This free-running gear is the middle step between motor and axle in a toy car. All gears are module 0.5, 20°, with 0.15 mm backlash per mesh.

Datum: the outer face of a plywood frame plate; distances run outward from it.
- Fixed steel shaft, 2 mm, square to the plate. A collar on it has its face at 9.0 mm. This gear turns between plate and collar with 0.6 mm of end play.
- Driver: 14 teeth, shift +0.3, axis 14.5 mm away, teeth from 4.0 to 9.0 mm.
- Driven: 56 teeth, shift -0.3, teeth from 3.8 to 5.8 mm, floating 0.3 either way. Its axis is 17.2 mm away, which includes 0.2 mm for its axle to rise.

It runs dry at about 270 rpm. The driver gives at most 0.44 mN m. We make 50,000 cars a year, with one in each.

The centre distances settle the teeth: 14.5 mm gives 44 for the driver's side, and 17.0 mm without the allowance gives 12 for the driven side. Both rows are moulded as one piece in acetal, which runs dry on steel, with a 2.15 mm bore.

**Order along the shaft.** Total length is 9.0 - 0.6 = 8.4 mm. The 44 teeth go outermost, 1.5 mm wide. That puts their inner face 7.2 mm from the plate. The driven gear's outer face is at 5.8, so 0.8 mm remains with both floats against us.

**Small teeth.** They are 4.1 mm long, from 3.1 to 7.2 mm, and still cover the driven gear at either end of the play. A shift of +0.3 just avoids undercutting 12 teeth. The large row has -0.3.

**Plate end.** A boss 4.4 mm across and 2.8 mm long keeps the teeth off the wood. It is thinner than the small teeth's roots, so the piece draws straight out of the mould.

The model, in build123d:

```python
"""Compound gear."""

from functools import cache
from math import acos, cos, pi, radians, sin, tan
from build123d import *

PLY = 2.5  # as measured on each batch of sheet
SIDE_GAP = 20
SIDE_IN = SIDE_GAP / 2
SIDE_OUT = SIDE_IN + PLY
COUNTER_L = 42
LEAD_IN = 0.3
DRAFT = 1
COLLAR_L = 4
END_PLAY = 0.3
COLLAR_Y = SIDE_OUT + END_PLAY
MODULE, PRESSURE_ANGLE, SHIFT, BACKLASH = 0.5, 20, 0.3, 0.15
DEDENDUM, TOOTH_ROOT = 1.4 * MODULE, 0.3 * MODULE
BIG_TEETH = 44
SMALL_TEETH = 12
THRUST_D, THRUST_L = 4.4, 2.8  # the compound gear's boss against the plate
BIG_T, RUNNING_BORE = 1.5, 2.15
COMPOUND_L = COUNTER_L - 2 * (COLLAR_L + COLLAR_Y)
UP = (Align.CENTER, Align.CENTER, Align.MIN)


def polar(radius, angle):
    return radius * cos(angle), radius * sin(angle)


def bore(diameter, length, blind=False):
    """The room of a bore along Z, with a lead-in at each mouth; a blind one has its floor at z = 0."""
    r = diameter / 2
    foot = [(r, 0)] if blind else [(r + LEAD_IN, 0), (r, LEAD_IN)]
    with BuildPart() as room:
        with BuildSketch(Plane.XZ):
            Polygon((0, 0), *foot, (r, length - LEAD_IN), (r + LEAD_IN, length), (0, length), align=None)
        revolve(axis=Axis.Z)
    return room.part


def toothed(teeth, shift, phase=0):
    """Outline of an involute spur gear, with a tooth on +X, or phase pitches past it."""
    angle, pitch_r = radians(PRESSURE_ANGLE), MODULE * teeth / 2
    base_r, tip_r, root_r = pitch_r * cos(angle), pitch_r + MODULE * (1 + shift), pitch_r - DEDENDUM + MODULE * shift
    thickness = MODULE * (pi / 2 + 2 * shift * tan(angle)) - BACKLASH / 2
    start_r = max(base_r, root_r + TOOTH_ROOT)
    radii = [start_r + (tip_r - start_r) * (k / 4) ** 1.5 for k in range(5)]
    rolls = [acos(base_r / r) for r in radii]
    flank = [(r, thickness / 2 / pitch_r + tan(angle) - angle - tan(roll) + roll) for r, roll in zip(radii, rolls)]
    pitch, foot, land = 2 * pi / teeth, flank[0][1], flank[-1][1]
    heel = foot + TOOTH_ROOT / root_r
    with BuildSketch() as outline:
        with BuildLine():
            for k in range(teeth):
                at = (k + phase) * pitch
                for side in (-1, 1):
                    Spline([polar(r, at + side * half) for r, half in flank])
                    Bezier(polar(start_r, at + side * foot), polar(root_r, at + side * foot), polar(root_r, at + side * heel))
                ThreePointArc(polar(tip_r, at - land), polar(tip_r, at), polar(tip_r, at + land))
                ThreePointArc(polar(root_r, at + heel), polar(root_r, at + pitch / 2), polar(root_r, at + pitch - heel))
        make_face()
    return outline.sketch


def boss(diameter, height):
    """A drafted boss on the XY plane."""
    with BuildPart() as cone:
        Cone(diameter / 2, diameter / 2 - height * tan(radians(DRAFT)), height, align=UP)
    return cone.part


@cache
def make_compound_gear():
    """The small pinion lies toward the plate, so that the axle gear stands near its bearing.

    z = 0 is the outer face of the 44 teeth, 8.7 mm from the plate in the middle of the end play; +Z runs toward the plate.
    """
    with BuildPart() as gear:
        extrude(toothed(BIG_TEETH, -SHIFT), BIG_T, dir=(0, 0, 1))
        extrude(toothed(SMALL_TEETH, SHIFT, 0.5), COMPOUND_L - THRUST_L, dir=(0, 0, 1))
        with Locations((0, 0, COMPOUND_L - THRUST_L)):
            add(boss(THRUST_D, THRUST_L))
        add(bore(RUNNING_BORE, COMPOUND_L), mode=Mode.SUBTRACT)
    return gear.part


result = make_compound_gear()
```
